A connector block sits on top of a motor's frame, and the motor's leads come up through both. The joint under the block must keep dust and splashes out, to IP54, on a frame at about 100 °C.

Datum is the block's centre; x runs across the motor and y along it. The block is 48 x 48 mm. Its opening is 23 mm in x and 42 mm in y, with 4.5 mm corner radii. Two bare-metal rails, 2 mm wide and 0.8 mm high, run along its edges at x = ±22 to ±24 and stand on the frame to earth it. M3 screws pass at x and y = ±17 mm. The frame's top is flat, with a slot for the leads 22 mm wide, from 10.5 to 22.5 mm behind the centre.

3,000 a year.

The rails fix the gap at 0.8 mm, so the rubber's thickness sets the squeeze: 1 mm sheet gives 20%, however hard the screws are pulled. NBR, cut on a steel-rule die, is cheap and stands oil, but about 100 °C is the most it bears for long. On this frame it would harden and take a set, and the joint would lose its 0.2 mm of squeeze. So I make the gasket of FKM sheet: it costs more, but stands oil and about 200 °C, and the same die cuts it to the same size.

Between the rails there are 44 mm. I make the gasket 42.5 mm wide, because squeezed rubber must go somewhere, and it mustn't creep under the rails and lift the earth contact. Along the motor it runs the block's full 48 mm.

Its opening repeats the block's, 23 x 42 mm, which leaves 3 mm of rubber at each end and almost 10 mm at the sides. The four screws go through 3.4 mm holes in those wide sides.

The weak place is the rear end. The frame's slot reaches 22.5 mm behind the centre and the block ends at 24, so only 1.5 mm of the rubber rests on the frame there. That should do for splashes, but it is the first spot to watch in the water test.

The part in build123d (millimetres):

```python
"""Block gasket."""

from build123d import *

CLEAR = {3: 3.4, 4: 4.5, 5: 5.5, 12: 13}
GASKET_T = 1  # FKM sheet; NBR would harden on the hot frame
BLOCK = 48
BLOCK_SCREW_PITCH = 34
BLOCK_ROOM = (23, 42)
BLOCK_CORNER = 4.5
BLOCK_RAIL = 2  # two rails stand on the frame's bare metal: they earth the block and set the gasket's squeeze


def square_of(pitch):
    return [(x * pitch / 2, y * pitch / 2) for x, y in ((1, 1), (-1, 1), (-1, -1), (1, -1))]


BLOCK_SCREWS = square_of(BLOCK_SCREW_PITCH)
BLOCK_GASKET_W = BLOCK - 2 * BLOCK_RAIL - 1.5

with BuildPart() as gasket:
    with BuildSketch():
        RectangleRounded(BLOCK_GASKET_W, BLOCK, 1)
        RectangleRounded(*BLOCK_ROOM, BLOCK_CORNER, mode=Mode.SUBTRACT)
        with Locations(*BLOCK_SCREWS):
            Circle(CLEAR[3] / 2, mode=Mode.SUBTRACT)
    extrude(amount=GASKET_T)

result = gasket.part
```
